We need the frame round the ultrasonic sensor in the nose of a pool cleaner. It finishes the opening in the skin, holds the sensor and shields its face.

Datum: the sensor's axis and the front face of the chassis wall behind it. The sensor is 18 mm across, its face 11.7 ahead of the wall. Its 22 mm collar has its front shoulder 3 ahead of the wall and must be trapped there. The wall is 3.5 thick and has two slots 3.2 wide, 21 to either side and 3.2 below the axis, reachable from behind.

The skin's opening lies 0.15 to 0.25 outside an outline with corners at ±37.2/-16.8, ±42.3/-10.9 and ±20.3/+17.8, rounded 4, 3.5 and 12.7. The skin's outer face lies 10.8 ahead of the datum face at the bottom of the opening and about 7.4 at its top. The tracks touch a wall 14.5 ahead of the datum face; stay behind that. Chlorinated water, sun, 30,000 a year.

The face stands 12 mm ahead of the chassis wall. That is 0.3 mm ahead of the sensor, so a flat obstacle between the tracks touches the bezel before the sensor, and 2.5 mm behind the tracks.

I mould it in ASA, which stands sun and pool water. Everything draws along the sensor's axis: a 2.5 mm face, a rim about 2 mm thick and 5 mm deep, and a bevel round the front edge.

A tube behind the face ends 3 mm ahead of the wall, right on the collar's shoulder, so the sensor needs no fastener of its own. Its bore is 18.2 mm at the front and widens backward by 0.6° for the core.

Two bosses reach back to the wall. Thread-forming 2.9 x 9.5 screws enter them from behind, with 6 mm in the plastic, and no head shows at the front.

CAD program (CadQuery, mm):

```python
"""Sensor bezel. x runs across, z up, and the front looks toward -y.
The sensor's axis lies at x = 0, z = 98.2, and the front face of the chassis wall at y = -163."""

import math
import cadquery as cq

SENSOR_Z, SENSOR_D = 98.2, 18
WALL = 2.5
BEZEL = [(37.2, 81.4, 4), (42.3, 87.3, 3.5), (20.3, 116, 12.7)]  # its foot, right half
BEZEL_Y = -175
BEZEL_BACK = -170
BEZEL_SCREWS, RETAINER_Y = [(21, 95), (-21, 95)], -163
SMALL = 2.9
Y = cq.Vector(0, 1, 0)
Z = cq.Vector(0, 0, 1)


def tan(degrees):
    return math.tan(math.radians(degrees))


def rod(at, way, d, length, draft):
    """A round boss, pin or hole from a point; it narrows by its draft on the way."""
    return cq.Workplane(obj=cq.Solid.makeCone(d / 2, d / 2 - length * tan(draft), length, cq.Vector(*at), way))


def outline(corners, y):
    """A closed outline in the front view at y, through (x, z, r) with round corners."""
    spots = [cq.Vector(x, y, z) for x, z, _ in corners]
    face = cq.Face.makeFromWires(cq.Wire.makePolygon(spots, close=True))
    for spot, (_, _, r) in zip(spots, corners):
        corner = min(face.Vertices(), key=lambda v: (v.Center() - spot).Length)
        face = face.fillet2D(r, [corner])
    return face.outerWire()


def pilot(at, way, screw, depth):
    """The cored hole that a screw forms its thread in."""
    return rod(at, way, round(0.795 * screw, 2), depth, 0.55)


def widened(corners, by):
    """A convex outline, given against the clock by its round corners, grown all round."""
    spots = [cq.Vector(x, z, 0) for x, z, _ in corners]
    normals = [(b - a).normalized().cross(Z) for a, b in zip(spots, spots[1:] + spots[:1])]
    moved = [p + (m + n) * (by / (1 + m.dot(n))) for p, m, n in zip(spots, normals[-1:] + normals, normals)]
    return [(p.x, p.y, r + by) for p, (*_, r) in zip(moved, corners)]


def bezel_loft(*sections):
    """A ruled body through the bezel's outline, given by (grow, y)."""
    corners = BEZEL + [(-x, z, r) for x, z, r in BEZEL[::-1]]
    wires = [outline(widened(corners, grow), y) for grow, y in sections]
    return cq.Workplane(obj=cq.Solid.makeLoft(wires, True))


depth = RETAINER_Y - BEZEL_Y
bezel = bezel_loft((0, BEZEL_BACK), (-0.2, BEZEL_Y + 1.5), (-1.8, BEZEL_Y))
bezel = bezel.cut(bezel_loft((-2, BEZEL_BACK), (-2.7, BEZEL_Y + WALL)))

for x, z in BEZEL_SCREWS:
    bezel = bezel.union(rod((x, RETAINER_Y, z), -Y, 2 * SMALL, depth - 2, -0.7))
bezel = bezel.union(rod((0, RETAINER_Y - 3, SENSOR_Z), -Y, SENSOR_D + 4, depth - 5, -0.7))

for x, z in BEZEL_SCREWS:
    bezel = bezel.cut(pilot((x, RETAINER_Y, z), -Y, SMALL, depth - WALL))
bezel = bezel.cut(rod((0, BEZEL_Y - 1, SENSOR_Z), Y, SENSOR_D + 0.2, 14, -0.6))

result = bezel
```
